When an exoskeleton lifts the leg, a strap pulls on the back of the thigh. Bare webbing would cut in, so the strap needs padding.

- The strap is woven nylon, 38 mm wide and 1.2 mm thick.
- Seen from above and measured from the cuff's pivot on the outside of the thigh, it bends at these points (inward, backward): (152, 44), (118, 76), (72, 84) and (30, 70) mm. It then runs to a loop on the cuff's bracket, which begins at about (10, 48).
- A buckle lies before the first point. Strap adjustment there must stay free. It lets the cuff out from 472 mm round, where the points above hold, to 610 mm. The strap's other end is sewn at the bracket.
- The pull on the thigh is up to 156 N.
- The pad bends with the strap, on thighs of different girth, and gets wet with sweat.
- Two go on each device, at 100 devices a year.

Width is what relieves the leg here. The pad is 1.7 times as wide as the strap, 64.6 mm, so the webbing's edges lie 13 mm inside the foam's. No webbing backs the foam out there, so it carries little: spread at 45° through 6 mm of foam, the pull bears on about 50 mm, 1.3 times the strap's width.

It is 6 mm thick and is glued to the strap's thigh side. It covers the run from the first bend to just before the bracket's loop. Both the buckle and the loop stay clear, so the strap can still be drawn through the buckle.

By itself, this pads the back of the thigh only while the cuff is near its smallest. Let out to 610 mm round, the strap has 138 mm more bare webbing between buckle and pad, and that would cut in. So each pad comes with a second strip of the same foam and width for larger thighs, 138 mm long. It lies on the strap's thigh side, against the pad's end, and leaves no more webbing bare by the buckle than there is at 472 mm.

The second strip isn't glued, so the strap can still be adjusted. Two elastic loops, 10 mm wide, are sewn to its back, 20 mm to either side of its middle. The strap's free end is drawn out of the buckle, put through both loops and threaded again; the loops also have room for the spare end that lies back on the strap. On a thigh where the strip is too long for the run between buckle and pad, it is trimmed equally at both ends. That run is over 60 mm even at the smallest setting, so both loops stay on. They are bought.

The second strip is a piece of its own, two to a device: a plain rectangle, 138 x 64.6 mm, cut from the same 6 mm foam. Those sizes are all that it takes to cut it, so the program below builds only the glued pad.

The bends are gentle and change with each wearer, so the foam needs no set form. It is cut flat as a plain strip and follows the strap.

The part in build123d (millimetres):

```python
"""Rear thigh pad, bent as it lies on the strap. The loose strip for larger thighs is a piece of its own. The origin isn't the cuff's pivot: it is the middle of the pad's end nearest the buckle, on the face toward the thigh.
x runs along the strap toward the bracket, and z from the thigh toward the strap."""

from copy import copy
from math import atan, atan2, cos, degrees, radians, sin, tan
from build123d import *

STRUT_T = 8
BUSH_FLANGE_T = 1
BRACKET_T = 4.76
BRACKET_FRONT = 36
BRACKET_SLOT_Y = 21.5
BRACKET_SLOT_W = 5
BRACKET_X = -(STRUT_T / 2 + BUSH_FLANGE_T)
THIGH_SHELL_T, THIGH_SHELL_H, THIGH_SHELL_START = 3.04, 54, 14
THIGH_SHELL_X = BRACKET_X - BRACKET_T
THIGH_R1, THIGH_FRONT, THIGH_R2, THIGH_WRAP, THIGH_TAB = 56, 16, 66, 22, 22
CUFF_LOOP_WRAP = 38
CUFF_LOOP_L = 26
CUFF_BUCKLE_WRAP = 78
THIGH_BACK = ((-152, 44), (-118, 76), (-72, 84), (-30, 70))  # the strap's way round the back of the thigh
THIGH_PAD_T = 6
SLOT_W = 3
WEB_T, BAR_D = 1.2, 4.7
LOOP = (BAR_D + 0.1 + WEB_T) / 2  # a strap's middle runs this far from the middle of a buckle's bar
BELT_W = 38
CHEST_W = 15
HEM_L = 12
BUCKLE_BAR = {BELT_W: 24, CHEST_W: 15}  # middle of a buckle to its bars


class Folded:
    """A blank along X with bends across it. Runs are (flat length, angle, outer radius); bends go toward +Z."""

    def __init__(self, thick, width, runs, end):
        self.thick, self.width, self.bends, self.flats = thick, width, [], []
        x, place = 0, Location()
        for flat, angle, outer in (*runs, (end, 0, 0)):
            self.flats.append((x, x + flat, place))
            x += flat
            if angle:
                inner = outer - thick
                k = 0.5 if inner > 3 * thick else 0.43 if inner > thick else 0.38
                allowance = radians(angle) * (inner + k * thick)
                self.bends.append((x, allowance, angle, inner, k))
                place = place * Pos(x, 0, outer) * Rot(0, -angle, 0) * Pos(-x - allowance, 0, -outer)
                x += allowance
        self.length = x

    def blank(self, corner, slots=()):
        """The flat outline, with a webbing slot (x, length) for each strap."""
        with BuildSketch() as flat:
            RectangleRounded(self.length, self.width, corner, align=(Align.MIN, Align.CENTER))
            for x, length in slots:
                with Locations((x % self.length, 0)):
                    SlotOverall(length, SLOT_W, rotation=90, mode=Mode.SUBTRACT)
        return flat.sketch

    def formed(self, blank):
        with BuildPart() as piece:
            for x0, x1, place in self.flats:
                zone = Pos((x0 + x1) / 2, 0) * Face.make_rect(x1 - x0, 2 * self.width)
                extrude(place * (blank & zone), self.thick, dir=Plane(place).z_dir)
            for (x, _, angle, inner, _), (_, _, place) in zip(self.bends, self.flats):
                section = Face.make_rect(self.width, self.thick, Plane((x, 0, self.thick / 2), (0, 1, 0), (1, 0, 0)))
                revolve(place * section, Axis((x, 0, inner + self.thick), (0, -1, 0)).located(place), angle)
        return piece.part

    def at(self, flat, x):
        """The middle of the sheet, x from the start of that flat."""
        x0, _, place = self.flats[flat]
        return place * Pos(x0 + x, 0, self.thick / 2)


class Band:
    """A strap that runs through rows (point, way across, width, and how far the bend may reach): flat stretches with a rolled bend at each point.
    Where a row names no way across, the fold lies as it does in straight webbing. A stretch is a list of stations (left edge, right edge, normal) on the middle of the strap."""
    MOST_SKEW, MOST_RADIUS = 50, 160

    def __init__(self, rows, thick, least_flat=None):
        self.thick = thick
        points, widths = [Vector(r[0]) for r in rows], [r[2] for r in rows]
        ways = [(b - a).normalized() for a, b in zip(points, points[1:])]
        normals, folds = [ways[0].cross(Vector(rows[0][1])).normalized()], []
        for before, way, row in zip(ways, ways[1:], rows[1:]):
            side = normals[-1].cross(before)
            fold = normals[-1].cross(way.cross(Vector(row[1])) if row[1] else way - before)
            skew = max(-self.MOST_SKEW, min(self.MOST_SKEW, degrees(atan(fold.dot(before) / fold.dot(side)))))
            folds.append(side * cos(radians(skew)) + before * sin(radians(skew)))
            normals.append(way.cross(folds[-1]).normalized())
        sides = [n.cross(w) for n, w in zip(normals, ways)]
        folds = [sides[0], *folds, sides[-1]]
        room = []  # how far a bend may run into each stretch
        for k, way in enumerate(ways):
            lean = [folds[j].dot(way) / folds[j].dot(sides[k]) * widths[j] / 2 for j in (k, k + 1)]
            square = min(folds[j].dot(sides[k]) for j in (k, k + 1))
            room.append((((points[k + 1] - points[k]).length - abs(lean[1] - lean[0])) * square - 1.1 * (least_flat or thick)) / 2)

        def station(k, j, back):
            square = folds[j].dot(sides[k])
            middle, half = points[j] + ways[k] * (back / square), folds[j] * (widths[j] / 2 / square)
            return middle + half, middle - half, normals[k]

        self.stretches, self.bends, last = [], [], station(0, 0, 0)
        for j in range(1, len(ways)):
            angle = degrees(atan2(normals[j - 1].cross(normals[j]).dot(folds[j]), normals[j - 1].dot(normals[j])))
            radius = min(min(room[j - 1], room[j], *rows[j][3:]) / tan(radians(abs(angle)) / 2), self.MOST_RADIUS)
            back = radius * tan(radians(abs(angle)) / 2)
            start, end = station(j - 1, j, -back), station(j, j, back)
            axis = Axis(start[0] - normals[j - 1] * (radius if angle > 0 else -radius), folds[j])
            steps = max(4, round(abs(angle) / 15))
            bend = [start]
            for i in range(1, steps):
                turn = lambda v: v.rotate(Axis((0, 0, 0), folds[j]), angle * i / steps)
                edges = [axis.position + turn(a - axis.position) + folds[j] * ((b - a).dot(folds[j]) * i / steps) for a, b in zip(start[:2], end[:2])]
                bend.append((*edges, turn(start[2])))
            self.stretches += [[last, start], [*bend, end]]
            self.bends.append((-angle, radius))
            last = end
        self.stretches.append([last, station(len(ways) - 1, len(ways), 0)])

    def layer(self, first, last, thick, width, side):
        """A second strap that lies on one side (1 or -1) of this one, from one flat to another; width gives its width from this one's."""
        other, lift = copy(self), side * (self.thick + thick) / 2
        other.thick = thick
        other.bends = [(angle, radius - lift * (1 if angle > 0 else -1)) for angle, radius in self.bends[first:last]]
        other.stretches = [[(a + n * lift + (b - a) * (1 - width) / 2, b + n * lift + (a - b) * (1 - width) / 2, n) for a, b, n in stretch] for stretch in self.stretches[2 * first:2 * last + 1]]
        return other

    def having(self, stretches, bends):
        other = copy(self)
        other.stretches, other.bends = stretches, bends
        return other

    def backward(self):
        return self.having([[(b, a, n) for a, b, n in stretch[::-1]] for stretch in self.stretches[::-1]], self.bends[::-1])

    def joined(self, other):
        """This strap's last flat runs on into the other's first."""
        return self.having([*self.stretches[:-1], [self.stretches[-1][0], other.stretches[0][1]], *other.stretches[1:]], self.bends + other.bends)

    def lapped(self, length):
        """The strap ends in a loop, and its end lies back on it for this length, round any bends."""
        k, start, stretches, bends = len(self.stretches) - 9, self.stretches[-1][0], self.stretches[:-1], self.bends[:]
        lift = (start[0] - self.stretches[k][0][0]).dot(self.stretches[k][0][2])
        above = lambda a, b, n: (a + n * lift, b + n * lift, -n)
        while True:
            end = above(*self.stretches[k][0])
            run = (end[0] + end[1] - start[0] - start[1]) / 2
            if run.length >= length:
                break
            (angle, radius), bend = self.bends[k // 2 - 1], [above(*station) for station in self.stretches[k - 1][::-1]]
            stretches += [[start, end], bend]
            bends.append((-angle, radius - lift * (1 if angle > 0 else -1)))
            length, start, k = length - run.length - radians(abs(angle)) * radius, bend[-1], k - 2
        way = run.normalized()
        cut = max((start[0] + start[1]).dot(way) / 2 + length, *[p.dot(way) + 2 * self.thick for p in start[:2]])
        return self.having([*stretches, [start, (*[p + (q - p) * ((cut - p.dot(way)) / (q - p).dot(way)) for p, q in zip(start[:2], end)], start[2])]], bends)

    def lapped_first(self, length):
        return self.backward().lapped(length).backward()

    def hemmed(self, toward):
        """Its end is turned over to that side and stitched down."""
        a, b, normal = self.stretches[-1][-1]
        side, radius, angle = 1 if normal.dot(Vector(toward)) > 0 else -1, 1.55 * self.thick, 191
        centre, turn = a + normal * side * radius, lambda v, share: v.rotate(Axis((0, 0, 0), b - a), side * angle * share)
        bend = [(centre + turn(a - centre, k / 12), centre + turn(b - centre, k / 12), turn(normal, k / 12)) for k in range(13)]
        run = turn((a - b).normalized().cross(normal), 1) * HEM_L
        return self.having([*self.stretches, bend, [bend[-1], (bend[-1][0] + run, bend[-1][1] + run, bend[-1][2])]], [*self.bends, (side * angle, radius)])

    def plane(self, flat, share=0.5, lift=0):
        """On the middle of a flat: x along the strap, z its normal."""
        (a, b, normal), (c, d, _) = self.stretches[::2][flat]
        start, end = (a + b) / 2, (c + d) / 2
        return Plane(start + (end - start) * share + normal * lift, end - start, normal)

    @property
    def width(self):
        a, b, _ = self.stretches[0][0]
        return (a - b).length

    @property
    def length(self):
        return sum(((c + d - a - b) / 2).length for stretch in self.stretches for (a, b, _), (c, d, _) in zip(stretch, stretch[1:]))

    @property
    def place(self):
        return self.plane(0, 0, -self.thick / 2)

    def solid(self):
        """The strap, with its first flat on the XY plane."""
        local, faces, h = self.place.to_local_coords, [], self.thick / 2
        section = lambda a, b, n: Wire.make_polygon([local(p) for p in (a - n * h, b - n * h, b + n * h, a + n * h)])
        for stretch in self.stretches:
            faces += Shell.make_loft([section(*s) for s in stretch], ruled=len(stretch) == 2).faces()
        faces += [Face(section(*self.stretches[0][0])), Face(section(*self.stretches[-1][-1]))]
        return Solid(Shell(faces)).fix()


def loop_rows(bar, width, tail, lead, top=3, thick=WEB_T, loop=LOOP, corner=LOOP):
    """Rows of a strap that comes along -x under the bar at this plane's origin, turns round it and lies down on itself again."""
    closed, slope = -loop + thick + 0.1, top + 7
    points = ((lead, -loop, max(lead - slope - tail, 3)), (-loop, -loop, corner), (-loop, loop, corner), (top, loop, LOOP), (slope, closed, 2), (slope + tail, closed, tail / 2))
    return [(bar.from_local_coords((x, 0, z)), bar.y_dir, width, reach) for x, z, reach in points]


def on(plane, x=0, y=0, z=0, turn=0):
    """A plane that is shifted along its own axes and turned about its normal."""
    return Plane(plane.location * Pos(x, y, z) * Rot(0, 0, turn))


THIGH_SHELL = Folded(THIGH_SHELL_T, THIGH_SHELL_H, [(BRACKET_FRONT - THIGH_SHELL_START, 90, THIGH_R1), (THIGH_FRONT, THIGH_WRAP, THIGH_R2)], THIGH_TAB)
THIGH_SLOT = 7  # from the shell's end


def webbing(*runs):
    return Band([row for run in runs for row in run], WEB_T)


def round_thigh(x, y):
    """Where a layer of the cuff starts: it runs forward, and bends toward the thigh."""
    return Plane((x, y, 0), (0, -1, 0), (-1, 0, 0))


def further_round(place, angle):
    return place * Rot(0, -angle, 0)


def facing_out(place):
    return Plane(place * Rot(180, 0, 0))


THIGH_SHELL_PLACE = round_thigh(THIGH_SHELL_X, -THIGH_SHELL_START).location
SHELL_BAR = further_round(THIGH_SHELL_PLACE * THIGH_SHELL.at(2, THIGH_TAB - THIGH_SLOT + (SLOT_W - WEB_T) / 2 + LOOP), CUFF_LOOP_WRAP - THIGH_WRAP)
CUFF_BUCKLE = facing_out(further_round(SHELL_BAR * Pos(CUFF_LOOP_L, 0, 0), CUFF_BUCKLE_WRAP - CUFF_LOOP_WRAP) * Pos(BUCKLE_BAR[BELT_W], 0, 0))
BRACKET_BAR = Plane((BRACKET_X - BRACKET_T / 2, BRACKET_SLOT_Y + (BRACKET_SLOT_W - WEB_T) / 2 + LOOP, 0), (0, 1, 0), (1, 0, 0))
THIGH_RUN = webbing(loop_rows(on(CUFF_BUCKLE, BUCKLE_BAR[BELT_W]), BELT_W, 6, 26)[::-1], [((x, y, 0), (0, 0, 1), BELT_W, 17) for x, y in THIGH_BACK], loop_rows(BRACKET_BAR, BELT_W, 6, 22))
REAR_PAD = THIGH_RUN.layer(6, 5 + len(THIGH_BACK), THIGH_PAD_T, 1.7, 1 if THIGH_RUN.plane(7).z_dir.Y < 0 else -1)


def way(place, x=0, y=0, z=1):
    return [round(v, 5) for v in ((place * Pos(x, y, z)).position - place.position).normalized()]


band = REAR_PAD

with BuildPart() as piece:
    add(band.solid())

result = piece.part
```
